Closing the outlet end of a screw compressor, this part carries bearings and lets the air out. 600 a year.

Origin on the male axis at the joint with the grey-iron rotor housing; x away from the rotors, z up, mm.
- Rotors, on y 0 and −66, run 0.06 from the joint; necks Ø37 and Ø32.
- Each shaft has a roller bearing, then two thrust bearings, ending at x 62: 62 × 16 each (male), 52 × 15 (female). Male thrust about 2.3 kN.
- Housing: M10 at y 45 and −111, z ±56, and (−33, 63), (3, −63); Ø8 dowels (55, −30), (−121, 24); O-ring 52 from both axes; oil gallery at y −110.
- Cover at x 62: M8 at y 28 and −94, z ±34; a groove in it leads the oil from the female bearings across to the male ones.
- Discharge G3/4 at (41, −82, −67); probe G1/4 at (62, −37, −67).
- Pockets of 84 cm³ open at 19; 16 bar, 95 °C.

Rotor centres must stay the same at both ends when warm, so the casing is grey iron too. It is sand cast and drawn from the mould along the rotor axes, with 1.5° draft and 3 mm of stock on both end faces.

If 16 bar filled the whole area inside the O-ring, it would push with 15,400 mm² × 1.6 = 25 kN. Six M10 screws then carry 4.1 kN each.

Each shaft has one line of bearing bores, 62 and 52 mm. Around the thrust bearings they are 0.5 mm wider, so those bearings take no radial load and leave it to the rollers. The neck holes are only 0.2 mm larger than the necks, which limits leakage.

The outlet port is an 8 mm deep pocket in the joint face. Its lower edges set the opening at 19 cm³, and a tongue covers the mesh, behind which the next suction pocket opens. A slanted Ø16 hole leads on to the discharge thread. Drilled ways feed and drain the bearings' oil.

CAD program (build123d, mm):

```python
"""Outlet casing. Here x counts from the inlet end of the rotor bores, so the joint with the rotor housing lies at x 105."""

import math
from typing import NamedTuple
from build123d import *

X, Y, Z = Vector(1, 0, 0), Vector(0, 1, 0), Vector(0, 0, 1)
ORIGIN = (0, 0, 0)
CUT = Mode.SUBTRACT
G18, G14, G12, G34 = 9.73, 13.16, 20.96, 26.44  # ISO 228 pipe threads; those without a bonded seal are made up with thread sealant
NPT34, UNF34 = 26.67, 19.05  # 3/4 NPT air outlet, 3/4-16 UNF filter nipple
PITCH = {G18: 0.907, G14: 1.337, G12: 1.814, G34: 1.814, NPT34: 1.814, UNF34: 1.588,
         4: 0.7, 5: 0.8, 6: 1, 8: 1.25, 10: 1.5, 12: 1.75, 16: 1.5, 20: 1.5, 25: 1.5, 30: 1.5, 32: 1.5, 36: 1.5}
TAP_DRILL = {G18: 8.8, G14: 11.8, G12: 19.1, G34: 24.6, UNF34: 17.5, 5: 4.2, 6: 5, 8: 6.8, 10: 8.5, 12: 10.2, 30: 28.5, 36: 34.5}
CLEAR = {3: 3.4, 4: 4.5, 5: 5.5, 6: 6.6, 8: 9, 10: 11, 12: 13.5}  # ISO 273 clearance holes
SPOT_FACE = {8: 16, 10: 18, 12: 36, G18: 18, G14: 22, G34: 40}
PORT_THREAD = 17
DECK_Z = 650
DRIVE_Y, MOTOR_X = 115, 330
MOTOR_AXIS = 132
MOUNT_H = 30
BRACKET_T = 5
DRIVE_Z = DECK_Z + MOUNT_H + BRACKET_T + MOTOR_AXIS
BELL_L = 171
MALE_LOBES, FEMALE_LOBES, CENTRES = 5, 6, 66
MALE_PITCH_R = CENTRES * MALE_LOBES / (MALE_LOBES + FEMALE_LOBES)
FEMALE_PITCH_R = CENTRES - MALE_PITCH_R
LOBE_H, ROOT_H = 16, 2  # the generating rack above and below its pitch line
BORE_L = 105
FLANK_GAP = 0.05
TIP_GAP = 0.12
MALE_TIP, FEMALE_TIP = 2 * (MALE_PITCH_R + LOBE_H - FLANK_GAP), 2 * (FEMALE_PITCH_R + ROOT_H - FLANK_GAP)
MALE_BORE, FEMALE_BORE = MALE_TIP + 2 * TIP_GAP, FEMALE_TIP + 2 * TIP_GAP
MALE_BEARING, FEMALE_BEARING = (30, 62, 16), (25, 52, 15)  # NU206 and 7206; NU205 and 7205
SHOULDER = 4  # behind an outer ring
THRUST_RELIEF = 0.5  # by which the bore is wider and longer than the thrust pair, so that the roller bearing takes all radial load
SEAT_LEAD = (0.8, 0.8)
OUTLET_NECK = 7.2
ROTOR_AXES = ((0, MALE_BORE, MALE_BEARING), (-CENTRES, FEMALE_BORE, FEMALE_BEARING))
INLET_FACE = -34
OUTLET_FACE = 167
COVER_T = 18
CASE_FLANGE = 14
MIDDLE = -CENTRES / 2
FLANGE_SIZE, BLOCK_SIZE = (196, 148, 24), (146, 92, 14)  # width, height, corner
DRAFT = 1.5
STOCK = 3
BLEND = 3
CORNER_BOLTS = [(MIDDLE + y, z) for y in (-78, 78) for z in (-56, 56)]
CASING_BOLTS = CORNER_BOLTS + [(MIDDLE, 63), (3, -63)]
COVER_BOLTS = [(MIDDLE + y, z) for y in (-61, 61) for z in (-34, 34)]
DOWELS = [(55, -30), (-121, 24)]
DOWEL_SLIDE = 8.03
OUTLET_TONGUE = [(-30, -7), (-35, -18), (-42, -18), (-46, -7)]  # it covers the line of contact, behind which the next suction pocket opens
OUTLET_PORT = [(-25, -7), *OUTLET_TONGUE, (-57, -19), (-41, -31), (-19, -24)]  # its lower edges open each pocket of 84 cm3 when it has shrunk to 19
OUTLET_PORT_R, OUTLET_PORT_DEEP, OUTLET_THROAT, OUTLET_THROAT_D = 2.2, 8, (BORE_L, -39, -30), 16
DISCHARGE_PORT = (146, -82, -67)
DISCHARGE_Y = -37
OIL_GALLERY = -110


def at(point, way=Z, x=None):
    """A place at point whose z points along way."""
    return Location(Plane(origin=point, x_dir=x, z_dir=way))


def facing(point, way, x=None):
    """A sketch plane at point whose normal is way."""
    return Plane(origin=point, x_dir=x, z_dir=way)


def rod(d, start, way, length, mode=Mode.ADD):
    with Locations(at(start, way)):
        Cylinder(d / 2, length, align=(Align.CENTER, Align.CENTER, Align.MIN), mode=mode)


def bore(d, start, way, length):
    rod(d, start, way, length, CUT)


class Drilling(NamedTuple):
    """Like holes that run from their places along -z; depth is that of the full diameter."""
    places: list
    d: float
    depth: float
    thread: float = 0
    thread_depth: float = 0
    point: float = 140
    reamed: bool = False

    @property
    def tip(self):
        return self.depth + self.d / 2 / math.tan(math.radians(self.point / 2))


def tapping(places, thread, depth, drilled=None, point=140):
    return Drilling(places, TAP_DRILL[thread], drilled or depth + math.ceil(2.5 * PITCH[thread]), thread, depth, point)


def passage(d, start, end):
    """A slanted hole, begun one diameter before the face."""
    way = Vector(start) - Vector(end)
    return Drilling([at(Vector(start) + way.normalized() * d, way)], d, way.length + d, point=118)


def within(home, places, grip=0):
    """Where screws or fittings enter the piece that stands at home."""
    return [home.inverse() * p * Pos(0, 0, -grip) for p in places]


def holes(table):
    for hole in table:
        mouth = [(hole.d / 2, -hole.thread_depth), (hole.thread / 2, -hole.thread_depth), (hole.thread / 2, 0)] if hole.thread else [(hole.d / 2, 0)]
        with BuildPart(mode=Mode.PRIVATE) as room:
            turned([(0, 0), (0, -hole.tip), (hole.d / 2, -hole.depth), *mouth])
        add([place * room.part for place in hole.places], mode=CUT)


def prism(plane, points, depth, r=0, mode=Mode.ADD):
    with BuildSketch(plane) as outline:
        Polygon(*points, align=None)
        if r:
            fillet(outline.vertices(), r)
    extrude(outline.sketch, depth, dir=plane.z_dir, mode=mode)


def turned(points, start=ORIGIN, way=Z, mode=Mode.ADD):
    """A profile of (radius, height) revolved about way."""
    radial = facing(start, way).x_dir
    with BuildSketch(facing(start, radial.cross(way), radial)) as profile:
        Polygon(*points, align=None)
    revolve(profile.sketch.faces(), Axis(start, way), mode=mode)


def pad(plane, w, h, r, height):
    """A cast pad that stands on plane and narrows by the draft."""
    with BuildSketch(plane) as outline:
        RectangleRounded(w, h, r)
    extrude(outline.sketch, height, taper=DRAFT)


def blend(part, r=BLEND):
    """Fillets where the last feature meets the casting."""
    fillet(part.edges(Select.NEW), r)


def face_off(point, way):
    """Machines away what stands beyond the plane through point."""
    split(bisect_by=facing(point, way), keep=Keep.BOTTOM)


def seat(d, start, way, depth, lead=SEAT_LEAD):
    """A bored seat with its lead-in."""
    turned([(0, 0), (d / 2 + lead[0], 0), (d / 2, lead[1]), (d / 2, depth), (0, depth)], start, way, CUT)


AIR = Pos(MOTOR_X + BELL_L - INLET_FACE, DRIVE_Y, DRIVE_Z)
PROBE = AIR * at((OUTLET_FACE, DISCHARGE_Y, DISCHARGE_PORT[2]), X)
CASING_SCREWS = [AIR * at((BORE_L + CASE_FLANGE, y, z), X) for y, z in CASING_BOLTS]
COVER_SCREWS = [AIR * at((OUTLET_FACE + COVER_T, y, z), X) for y, z in COVER_BOLTS]


def outlet_casing_casting():
    """Drawn from the sand along the rotor axes."""
    _, port_y, port_z = DISCHARGE_PORT
    top, back, (w, h, r) = OUTLET_FACE + STOCK, BORE_L + CASE_FLANGE + 2, FLANGE_SIZE
    left, right = port_y - STOCK, DISCHARGE_Y + 22
    with BuildPart() as part:
        pad(facing((BORE_L - STOCK, MIDDLE, -10), X, Y), w, h + 20, r, back - BORE_L + STOCK)
        with BuildSketch(Plane.YZ.offset(back - 1)) as outline:
            with Locations((MIDDLE, 0)):
                RectangleRounded(*[size + 2.5 for size in BLOCK_SIZE])
            with Locations(((left + right) / 2, port_z + 10)):  # discharge chest
                RectangleRounded(right - left, 60, 4)
            fillet([v for v in outline.vertices() if abs(v.Y + BLOCK_SIZE[1] / 2) < 2 and left - 0.1 < v.X < right + 0.1], 3.5)
        extrude(amount=top - back + 1, taper=DRAFT)
        blend(part)
    return part.part


OUTLET_OIL_WAYS = [  # feed and drain of the outlet bearings: diameter, from, to
    (3, (BORE_L, OIL_GALLERY, 0), (OUTLET_FACE - 3 * FEMALE_BEARING[2] - 2, -CENTRES - 20, 0)),
    (4, (BORE_L, -24, 25), (OUTLET_FACE - 3 * MALE_BEARING[2], -15, 16)),
]
OUTLET_CASING_HOLES = [
    Drilling(within(AIR, CASING_SCREWS), CLEAR[10], CASE_FLANGE + 1),
    tapping(within(AIR, COVER_SCREWS, COVER_T), 8, 15),
    Drilling([at((BORE_L, y, z), -X) for y, z in DOWELS], DOWEL_SLIDE, CASE_FLANGE + 3, reamed=True),
    tapping([at(DISCHARGE_PORT, -Y)], G34, PORT_THREAD),
    Drilling([at(DISCHARGE_PORT, -Y)], 20, DISCHARGE_Y - DISCHARGE_PORT[1] + 8, point=118),
    passage(OUTLET_THROAT_D, OUTLET_THROAT, (DISCHARGE_PORT[0], DISCHARGE_Y, DISCHARGE_PORT[2])),
    tapping(within(AIR, [PROBE]), G14, 15),
    *[passage(d + 1, *ends)._replace(depth=8, point=180) for d, *ends in OUTLET_OIL_WAYS],  # flats for the drills to start on
    *[passage(*way) for way in OUTLET_OIL_WAYS],
]

with BuildPart() as part:
    add(outlet_casing_casting())
    face_off(X * BORE_L, -X)
    face_off(X * OUTLET_FACE, X)
    bore(SPOT_FACE[G34], DISCHARGE_PORT, -Y, 10)
    for y, z in CASING_BOLTS:
        bore(SPOT_FACE[10], (BORE_L + CASE_FLANGE, y, z), X, 5)
    for y, _, (journal, outside, wide) in ROTOR_AXES:
        bore(journal + OUTLET_NECK, (BORE_L, y, 0), X, OUTLET_FACE - BORE_L)
        bore(outside - 2 * SHOULDER, (OUTLET_FACE, y, 0), -X, 3 * wide + 2)
        bore(outside, (OUTLET_FACE, y, 0), -X, 3 * wide)  # H7
        seat(outside + THRUST_RELIEF, (OUTLET_FACE, y, 0), -X, 2 * wide + THRUST_RELIEF)
    prism(Plane.YZ.offset(BORE_L), OUTLET_PORT, OUTLET_PORT_DEEP, OUTLET_PORT_R, CUT)
    holes(OUTLET_CASING_HOLES)

result = part.part
```
